- What it does: closes the underside of a drone's right rear motor pod, over the soldered motor leads.
- Datum: pod centre, at the pod's lower rim; angles from the direction that points away from the arm, anticlockwise from above.
- The pod is 25.6 mm across at the rim.
- Two posts end level with the rim on 9.8 mm radius, at 95° and -78°. They take countersunk thread-forming screws, 1.7 × 5 mm with 3.3 mm heads, which must not stand out.
- When the arm is folded, the drone's body passes below the cap: keep within 8 mm of the rim.
- Loads: handling and a scrape on landing. Dry weather, dust.
- 500,000 a year.

A scrape on the ground is the worst this piece sees, so I choose PA6-GF30, which is tough and stiff at 1.2 mm. The disc matches the pod's 25.6 mm at the rim and bevels in at 22° toward its outer face, which leaves no sharp edge to catch.

Both screws sit in 90° countersinks, flush with the outer face. Their uneven angles, 95° and -78°, allow only one way of fitting, so the fin described next always points the same way.

Along one side of the centre runs a low fin, 21 mm long at its root and 6.5 mm deep, within the room left by the folded body. It bears nothing in flight, but it stands lowest, so a scrape meets it first; even 20 N sideways at its tip bend the root with only 3 MPa. Left solid, it would be up to 4 mm thick and sink, so I hollow it from inside down to side walls of about 1 mm. A hollow that stopped 3 mm short of the tip would leave a solid bar there, 2.4 to 3.1 mm thick, and with end walls of 1.9 mm the fin would still sink. So the hollow goes on down, narrowing to 0.7 mm, and leaves 1.2 mm at the tip and at both ends. Disc, fin and hollow all draw along the same axis.

The part in CadQuery (millimetres):

```python
"""Right pod cap. z = 0 is its outer face, 1.2 mm below the pod's rim; z points up, x away from the arm."""

import math
import cadquery as cq

CLEAR = 2.0
SUNK_HEAD = 3.3
POD_D = 25.6
POD_CAP = 1.2
POD_SCREW_R, POD_SCREW_ANGLES, CAP_BEVEL = 9.8, (95, -78), 22


def tan(degrees):
    return math.tan(math.radians(degrees))


def polar(r, degrees):
    return r * math.cos(math.radians(degrees)), r * math.sin(math.radians(degrees))


def box(u0, u1, v0, v1, r, z):
    """A rectangle with rounded corners, at a height."""
    outline = cq.Sketch().rect(u1 - u0, v1 - v0).vertices().fillet(r).reset()
    return outline.moved(cq.Location(cq.Vector((u0 + u1) / 2, (v0 + v1) / 2, z)))


def blend(*levels):
    """A ruled loft through the outlines."""
    return cq.Workplane("XY").placeSketch(*levels).loft(ruled=True)


POD_SCREWS = [polar(POD_SCREW_R, a) for a in POD_SCREW_ANGLES]


def pod_screw_holes():
    """The screws' holes, with 90 degree seats in the outer face."""
    holes = cq.Workplane("XY").workplane(offset=-1).pushPoints(POD_SCREWS).circle(CLEAR / 2).extrude(4)
    cone = cq.Solid.makeCone(SUNK_HEAD / 2, CLEAR / 2, (SUNK_HEAD - CLEAR) / 2)
    seats = cq.Workplane("XY").pushPoints(POD_SCREWS).eachpoint(cone)
    return holes, seats


# leaves 1.2 at the fin's tip and ends, and about 1 at its sides, so that it doesn't sink
FIN_HOLLOW = (box(-7.65, 7.65, 3.4, 4.1, 0.3, -5.3), box(-9.6, 9.6, 2.7, 4.5, 0.6, POD_CAP))


def make_right_pod_cap():
    cap = (
        cq.Workplane("XZ")
        .polyline([
            (0, 0),
            (POD_D / 2 - POD_CAP * tan(CAP_BEVEL), 0),
            (POD_D / 2, POD_CAP),
            (0, POD_CAP),
        ])
        .close()
        .revolve(360, (0, 0), (0, 1))
    )
    holes, seats = pod_screw_holes()
    cap = cap.cut(holes).cut(seats)
    fin = blend(box(-8.5, 8.5, 2.6, 5, 1, -6.5), box(-10.5, 10.5, 1.6, 5.6, 1.5, 0.2))
    return cap.union(fin).cut(blend(*FIN_HOLLOW))


result = make_right_pod_cap()
```
